A thumb button in a kettle's handle must draw back a bolt in the lid; this part, 200,000 a year, links them. Measured from its pivot, with +x away from the jug: the button's post rests 3 mm above the pivot at x 18 and moves down 3 mm, with up to 10 N. The bolt's bar has its near face at x -36 and its lower edge 17 mm up, and must move at least 1.8 mm toward +x. The way there leads through a chamber 4.2 mm wide, from 3.9 mm below the pivot to 12.9 above, then up through a slot 3.8 mm wide and 9 mm long, centred at x -36.5. The lid lifts away, so at rest nothing may stand higher than 17.5 mm. The bearings are open-topped slots, 2.7 mm wide, in two walls whose inner faces are at y ±1.7 and outer faces at ±3.5. No room is left for a return spring.

A rocker does this in one piece. Its tail lies under the button, and its finger stands 17.2 mm high at the far end. Tail and finger have nearly equal levers, 18 and 17.2 mm, and the finger's face slopes, which makes up for the 0.8 mm gap to the bar at rest. So 3 mm at the button gives about 3 mm at the bolt. The finger also rises almost 6 mm, which takes it well up behind the bar.

The bolt side is twice as long as the tail and heavier, so the part falls back by its own weight.

Acetal slides on the post, the bar and the bearings without grease. The body is 3 mm thick, 0.2 mm clear of the bearing walls and 0.4 mm of the slot. Trunnions of 2.5 mm are moulded on, so no pin has to be fitted. The tail ends in a 1.5 mm radius, on which the post can roll. With 10 N on it, the tail sees about 9 MPa. Two plates that open along the trunnions make it without slides.

The model, in CadQuery:

```python
"""Toggle. The button presses its tail; its finger rises into the lid and draws the latch back. It falls back by its weight"""

import cadquery as cq

FINGER_X = 47
FINGER_TOP = -5.8
BUTTON_X = 101.5
BUTTON_TRAVEL = 3
TOGGLE_X = 83.5
TOGGLE_Z = -23
TOGGLE_W = 3
CRADLE_Y = 2.6
TRUNNION = 2.5
TOGGLE_ARM = BUTTON_X - TOGGLE_X
TOGGLE_RISE = BUTTON_TRAVEL / 2


def outline(*points):
    """A polygon plate, centred on XZ; a third number rounds that corner."""
    plate = (
        cq.Workplane("XZ", origin=(0, TOGGLE_W / 2, 0))
        .polyline([p[:2] for p in points])
        .close()
        .extrude(TOGGLE_W)
    )
    for x, z, radius in (p for p in points if len(p) == 3):
        plate = plate.edges(cq.selectors.NearestToPointSelector((x, 0, z))).fillet(radius)
    return plate


def rod(d, low, high):
    """A cylinder along -y, from low to high."""
    return cq.Workplane("XZ").workplane(offset=low).circle(d / 2).extrude(high - low)


x, z = FINGER_X - TOGGLE_X, FINGER_TOP - TOGGLE_Z
body = outline((x - 0.3, z, 0.5), (x - 2.6, z, 0.5), (x - 3.4, 1, 4), (0, -2.3), (TOGGLE_ARM, 0.1), (TOGGLE_ARM, 2.6), (6.5, 3.7),
               (0, 5.3), (x + 2.3, 6.8, 1))
tail = rod(2 * TOGGLE_RISE, -TOGGLE_W / 2, TOGGLE_W / 2).translate((TOGGLE_ARM, 0, TOGGLE_RISE))
trunnion = rod(TRUNNION, -CRADLE_Y - 0.8, CRADLE_Y + 0.8)

result = body.union(tail).union(trunnion)
```
